A carbon arm tube needs an end fitting that hinges on the drone's body and locks rigid for flight. Positions run along the arm's axis from the aircraft's middle. The tube, 20 mm outside and 18 mm inside, starts at 147.4 mm; a glass ply lines it and keeps the carbon off any metal inside. The hinge is a 4 mm upright screw at 113.5 mm, 13 mm to one side, in a slot 10 mm high that also holds 1.5 mm of washers above and below. The body's stop face is a hollow vee, at 132.5 mm on the axis and leaning 1.6° outward above and below it, and a lock ring with a 22.4 mm bore and a 45° cone slides over from the tube side to bridge the joint. A rotor lifts 35 N at 335 mm. The arm folds through 133°, and its wires pass along the axis in a 9 mm liner. Two arms fold left and two right. Salt water; 8,000 a year.

The ring, not the hinge, has to carry flight loads, so the fit in its bore matters most. I die-cast the fitting in A380 and then turn two lands to 22.34 mm, 0.06 mm under the bore. Their middles are 10.2 mm apart, and 35 N × 190 mm over that distance puts about 650 N on the inner one. A 45° shoulder takes the ring's cone, which draws the end face against the stop. Between the lands a 17.5 mm waist saves turning.

A tongue 7 mm high fills the slot with its washers. Its neck is 5.4 mm wide, enough for handling but not for flight with the ring loose. The eye is reamed to 4.1 mm.

A spigot of 17.85 mm runs 28.6 mm into the tube for glue, with tapped M2 cross holes for screws that hold it while the glue sets. The glue, an epoxy, must also coat the tube's cut end and its drilled holes, where bare carbon would otherwise touch the shoulder and the screws and corrode the aluminium. The form is the same above and below, so turning it over suits either fold.

The part in build123d (millimetres):

```python
"""Knuckle."""

from math import radians, tan
from build123d import *

REACH = 335
PIVOT_U = 113.5
PIVOT_V = 13
PIVOT_D = 4
TONGUE_HALF = 3.5
TONGUE_R = 5.5
STUB_END = 132.5
CAST_DRAFT = 1.6
LOCK_D = 24
KNUCKLE_D, KNUCKLE_STOCK, KNUCKLE_WAIST, KNUCKLE_BORE, KNUCKLE_END, NECK_V = 22.34, 0.3, 17.5, (9.1, 11.2), 176, (4.7, 10.1)
TUBE_D = 20
TUBE_BORE = 18
TUBE_FROM = 147.4
SPIGOT_D = TUBE_BORE - 0.15
TUBE_SCREWS_U = (169, 286)
SIDES = (1, -1)


def rod(start, end, d, end_d=None):
    """A cylinder or cone between two points."""
    way = Vector(end) - Vector(start)
    seat = Plane(start, z_dir=way)
    return Solid.make_cone(d / 2, end_d / 2, way.length, seat) if end_d else Solid.make_cylinder(d / 2, way.length, seat)


def outline(points, radius=0, on=Plane.XY):
    """A polygon with rounded corners; a third number in a point is that corner's own radius."""
    face = Face(Wire.make_polygon([p[:2] for p in points]))
    for p in points:
        if r := p[2] if len(p) > 2 else radius:
            face = face.fillet_2d(r, [face.vertices().sort_by_distance((*p[:2], 0))[0]])
    return on * (face if face.normal_at().Z > 0 else -face)


def facing(y):
    """The plane of x and z at y; it looks forward."""
    return Plane.XZ.offset(-y)


PIVOT_RUN = PIVOT_D + 0.1


def beyond_stop():
    """All that lies outboard of the stop between the drone's body and the knuckle: a flat vee, which gives both their draft."""
    rise = LOCK_D * tan(radians(CAST_DRAFT))
    return Solid.extrude(outline([(STUB_END, 0), (STUB_END + rise, LOCK_D), (REACH, LOCK_D), (REACH, -LOCK_D), (STUB_END + rise, -LOCK_D)], 0, facing(LOCK_D)), (0, -2 * LOCK_D, 0))


COLLAR_U = TUBE_FROM - (KNUCKLE_D - TUBE_D) / 2  # where the cone begins that the ring pulls on
KNUCKLE_LANDS = [(STUB_END, STUB_END + 4), (COLLAR_U - 3, COLLAR_U)]  # turned to slide in the ring's bore


def knuckle_casting(stock=KNUCKLE_STOCK):
    barrel, waist, spigot, ((_, near), (far, _)) = KNUCKLE_D / 2 + stock, KNUCKLE_WAIST / 2, SPIGOT_D / 2, KNUCKLE_LANDS
    with BuildPart() as knuckle:
        with BuildSketch():
            Polygon((STUB_END, 0), (KNUCKLE_END, 0), (KNUCKLE_END, spigot - 0.6), (KNUCKLE_END - 1, spigot), (TUBE_FROM, spigot), (TUBE_FROM, TUBE_D / 2), (COLLAR_U - stock, barrel), (far + stock, barrel), (far + waist + stock - barrel, waist),
                    (near + barrel - stock - waist, waist), (near - stock, barrel), (STUB_END + 0.6 + stock, barrel), (STUB_END, barrel - stock - 0.6), align=None)
        revolve(axis=Axis.X)
        add(beyond_stop(), mode=Mode.INTERSECT)
        with BuildSketch() as tongue:
            with Locations((PIVOT_U, PIVOT_V)):
                Circle(TONGUE_R)
            Polygon((PIVOT_U - 3, NECK_V[1]), (PIVOT_U + 3, NECK_V[0]), (STUB_END + 2, NECK_V[0]), (STUB_END + 2, NECK_V[1]), align=None)
        for s in SIDES:
            extrude(tongue.sketch, s * TONGUE_HALF, taper=2.5)
        add(rod((STUB_END, 0, 0), (KNUCKLE_END, 0, 0), *KNUCKLE_BORE), mode=Mode.SUBTRACT)
    return knuckle.part


with BuildPart() as knuckle:
    add(knuckle_casting(0))
    with Locations((PIVOT_U, PIVOT_V)):
        Cylinder(PIVOT_RUN / 2, 2 * TONGUE_HALF, mode=Mode.SUBTRACT)
    add(rod((TUBE_SCREWS_U[0], -TUBE_D, 0), (TUBE_SCREWS_U[0], TUBE_D, 0), 2), mode=Mode.SUBTRACT)

result = knuckle.part
```
